Design the robot's electronics deck. Origin on the robot's axis, y backward, deck underside 199 mm above the floor.

It rests on M6 pillars at (±175, -120), (±156, 88). Two 30 mm square masts pass at (±105, 75); M6 brackets at (±105, 40) brace them, each pushing 145 N level, 20 mm above the deck. On top: power board, M3 posts at x ±79, y -56, 33, 122, and (0, -19), (0, 99); laser scanner, M3 on a 50 mm square at (0, -160); M4 spacers at (±180, -5 and 95), (±100, -180). Cables rise at (±55, -99), (0, -99), (95, 150) in bushes for 30 mm holes.

The lower cover's loom plugs into a snap-in socket, 24 high × 12 wide, centred at (92, 205), height 174, facing back toward the battery opening. Cooling air must rise through the deck near the rear. A cable bundle runs round outside radius 235. 300 a year.

The mast brackets push level, and in its own plane even thin sheet is stiff. They push 20 mm above the deck, though, which also bends it: 145 N × 21.5 mm to the middle of the sheet is 3.1 N m. If only the bracket's width of 28 mm took this, less the 8.7 mm hole, the stress would be 108 MPa, and 5052-H32 yields at 160 MPa or more. So 3 mm 5052 aluminium is enough. It is laser cut, and this alloy also takes the one fold that the deck needs.

The outline is a disc of 232 mm radius, just inside the cable bundle. The mast openings are 31 mm square, which leaves 0.5 mm each side for assembly from above.

For the loom's socket, a tab 24 mm wide is folded down at the rear, with its outer face at y 205. Relief slots beside the bend keep the sheet from tearing. The cutout, 24.2 mm high and 12.2 mm wide, leaves 5.9 mm of sheet on each side of the socket.

An oblong opening of 140 × 60 mm at y 172 lets the air through. Holes for the brackets and the board are sized for clinched nuts and standoffs, so these are screwed from above with no loose nuts.

The model, in CadQuery:

```python
"""Main deck. z = 0 is its underside, 199 mm above the floor."""

import math

import cadquery as cq

SHEET, BEND_R = 3, 4  # the sheet's thickness, and the radius inside its bend
MAIN_Z = 199
MAIN_R = 232
POST = 30
POST_X = 105
POST_Y = 75
POSTS = [(x, POST_Y) for x in (-POST_X, POST_X)]
OUTRIGGER_Y = 88
PILLARS = [(side * x, y) for side in (-1, 1) for x, y in ((175, -120), (156, OUTRIGGER_Y))]
COLUMNS, FLOOR_FEET = [(x, y) for x in (-180, 180) for y in (-5, 95)], [(x, -180) for x in (-100, 100)]
BRACKET_HOLE = 20
BRACKET_SCREWS = [(x, y - POST / 2 - BRACKET_HOLE) for x, y in POSTS]
WAY_D = 30  # cable ways
FRONT_WAY_Y, BOWL_WAY = -99, (95, 150)
BASE_WAYS = [(x, FRONT_WAY_Y) for x in (-55, 55)]
MAIN_WAYS = [*BASE_WAYS, (0, FRONT_WAY_Y), BOWL_WAY]
COUPLING = (24, 12)
BOWL_PLUG, PLUG_TAB = (92, 205, 174), (24, 40)  # where the lower cover's loom is unplugged: on a tab of the deck, which faces the battery opening
BOARD_Y = 33
BOARD_HOLES = [(x, y) for x in (-79, 79) for y in (-89, 0, 89)] + [(0, -52), (0, 66)]
BOARD_POSTS = [(x, y + BOARD_Y) for x, y in BOARD_HOLES]
LIDAR_Y = -160
LIDAR_HOLES = 50
CLEAR = {3: 3.4, 4: 4.5, 5: 5.5, 6: 6.6, 8: 9}
CLINCH = {4: (5.4, 7.9, 2), 5: (6.4, 8.7, 2), 6: (8.7, 11, 4)}  # hole, body, height
STANDOFF_HOLE = {3: 4.2, 4: 7.1}


def flange(edge, width, length, t=SHEET, r=BEND_R):
    """A bend and its leg, out toward +y and down. edge: the middle of the sheet's edge, on the face that lies inside the bend."""
    c = math.sqrt(0.5)
    return (
        cq.Workplane("YZ", origin=edge)
        .moveTo(0, 0)
        .threePointArc((r * c, r * c - r), (r, -r))
        .lineTo(r, -r - length)
        .lineTo(r + t, -r - length)
        .lineTo(r + t, -r)
        .threePointArc(((r + t) * c, (r + t) * c - r), (0, t))
        .close()
        .extrude(width / 2, both=True)
    )


def post_holes():
    return cq.Workplane("XY").pushPoints(POSTS).rect(POST + 1, POST + 1).extrude(SHEET).edges("|Z").fillet(1.5)


def tab_notch(edge, width):
    """Room for a tab whose bend starts at edge, toward +y, with a relief on each side."""
    return (
        cq.Workplane("XY", origin=edge)
        .moveTo(0, 40)
        .rect(width + SHEET, 80)
        .extrude(SHEET)
        .pushPoints([(side * (width + SHEET) / 2, 39) for side in (-1, 1)])
        .slot2D(78 + 4 * SHEET, SHEET, 90)
        .extrude(SHEET)
    )


root = (BOWL_PLUG[0], BOWL_PLUG[1] - SHEET - BEND_R, 0)
air_way = cq.Workplane("XY", origin=(0, 172, 0)).slot2D(140, 60).extrude(SHEET)
plug_hole = (
    cq.Workplane("XY")
    .box(COUPLING[1] + 0.2, 3 * SHEET, COUPLING[0] + 0.2)
    .translate((BOWL_PLUG[0], BOWL_PLUG[1], BOWL_PLUG[2] - MAIN_Z))
)

deck = (
    cq.Workplane("XY")
    .circle(MAIN_R)
    .extrude(SHEET)
    .cut(post_holes())
    .cut(tab_notch(root, PLUG_TAB[0]))
    .cut(air_way)
    .union(flange(root, *PLUG_TAB))
    .cut(plug_hole)
)

result = (
    deck.faces(">Z")
    .workplane(origin=(0, 0, 0))
    .pushPoints(PILLARS)
    .hole(CLEAR[6])
    .pushPoints(COLUMNS + FLOOR_FEET)
    .hole(CLEAR[4])
    .pushPoints(BRACKET_SCREWS)
    .hole(CLINCH[6][0])
    .pushPoints(BOARD_POSTS)
    .hole(STANDOFF_HOLE[3])
    .moveTo(0, LIDAR_Y)
    .rect(LIDAR_HOLES, LIDAR_HOLES, forConstruction=True)
    .vertices()
    .hole(CLEAR[3])
    .pushPoints(MAIN_WAYS)
    .hole(WAY_D)
)
```
